A robot's controller rides on the carriage in a closed cabinet. This part forms its two sides and its top.

- It encloses a floor plate 596 x 430 mm, and a back panel and a door frame 596 mm wide. Both end 533 mm above the floor's underside and have 2 mm corners.
- Six rubber cable inserts fit 40 mm holes. Each has a 6 mm wide key that reaches 23 mm above its centre.
- Insert centres, back from the front edge and up from the floor's underside: left 120/60 and 190/60; right 150/90, 300/65, 378/65 and 330/440.
- A lifting handle is welded to each side at 240/492. It has two 14 mm feet, 140 mm apart from front to back, and its grip is 30 mm out from the sheet. The full cabinet weighs about 70 kg.
- Grinding dust must stay out.
- 100 a year.

Dust enters at seams, so sides and top are one sheet, wrapped over the cabinet's frame with no joint along the upper edges. It is 2 mm DC01, cut by laser, bent twice, and welded all round to floor, back and door frame.

Outside it measures 600 x 535 x 430 mm, and 606 mm across the plates under its handles. The bends have an inner radius of 2 mm, to lie on the corners of back and frame without a gap to fill.

The six holes are cut flat before bending. Each has a 6 mm notch upward, so an insert can't turn when its cable is pulled.

The shell needs no folds along its open edges, since the welded plates stiffen them. In a lift each side carries about 350 N at its handle. The grip is 30 mm out, so each of the two feet also bends what it stands on, with 350 x 30 / 2 = 5250 N mm. In the bare sheet, round a foot's weld, 18 mm across, that would make about 0.95 x 5250 / (9 x 2²) = 140 MPa. Soft DC01 yields from 140 MPa, so nothing would be left for a jerk.

So each side has a steel plate 180 x 40 x 3 mm under its handle, centred at 240/492 with its long side level, and welded on all round after bending. At a foot the plate bears about 0.95 x 5250 / (9 x 3²) = 62 MPa. The sheet takes over at the plate's edge, 33 mm in from the grip. There each foot brings 350 x 33 / 2 = 5775 N mm, and even on a round patch only as wide as the plate is high that makes about 0.95 x 5775 / (20 x 2²) = 69 MPa. Both can bear a jerk that doubles the load.

The handles stand on these plates, so the cabinet's designer is asked to place both 3 mm further out.

The part in FreeCAD (millimetres):

```python
"""Cabinet shell."""

import FreeCAD as App
import Part
from FreeCAD import Vector

CABINET = (600, 430, 535)
CABINET_T = 2
HANDLE_AT, HANDLE_PLATE = (240, 492), (180, 40, 3)  # a plate spreads the pull of each handle's feet
ENTRY_D, ENTRY_KEY = 40, (6, 23)  # a notch keeps each from turning
ENTRIES = {"mains": (-1, (120, 60)), "track": (-1, (190, 60)), "power": (1, (378, 65)),
           "signal": (1, (300, 65)), "switch": (1, (150, 90)), "earth": (1, (330, 440))}


def block(xs, ys, zs):
    """A block between limits."""
    return Part.makeBox(xs[1] - xs[0], ys[1] - ys[0], zs[1] - zs[0], Vector(xs[0], ys[0], zs[0]))


def hood(width, depth, height, radius):
    """A block on the floor, its two top edges along Y round."""
    shape = block((-width / 2, width / 2), (0, depth), (0, height))
    edges = [e for e in shape.Edges if e.BoundBox.YLength > depth / 2 and e.CenterOfMass.z > height / 2]
    return shape.makeFillet(radius, edges)


wide, deep, high = CABINET
shell = hood(wide, deep, high, 2 + CABINET_T).cut(hood(wide - 2 * CABINET_T, deep, high - CABINET_T, 2))

cutters = []
for side, (y, z) in ENTRIES.values():
    wall = side * wide / 2
    cutters.append(Part.makeCylinder(ENTRY_D / 2, 20, Vector(wall - 10, y, z), Vector(1, 0, 0)))
    cutters.append(block((wall - 10, wall + 10), (y - ENTRY_KEY[0] / 2, y + ENTRY_KEY[0] / 2), (z, z + ENTRY_KEY[1])))
shell = shell.cut(cutters[0].multiFuse(cutters[1:]))

plates = []
for side in (-1, 1):  # handle plates, welded on after bending
    xs = sorted((side * wide / 2, side * (wide / 2 + HANDLE_PLATE[2])))
    plates.append(block(xs, (HANDLE_AT[0] - HANDLE_PLATE[0] / 2, HANDLE_AT[0] + HANDLE_PLATE[0] / 2),
                        (HANDLE_AT[1] - HANDLE_PLATE[1] / 2, HANDLE_AT[1] + HANDLE_PLATE[1] / 2)))

result = shell.multiFuse(plates).removeSplitter()
Part.show(result)
```
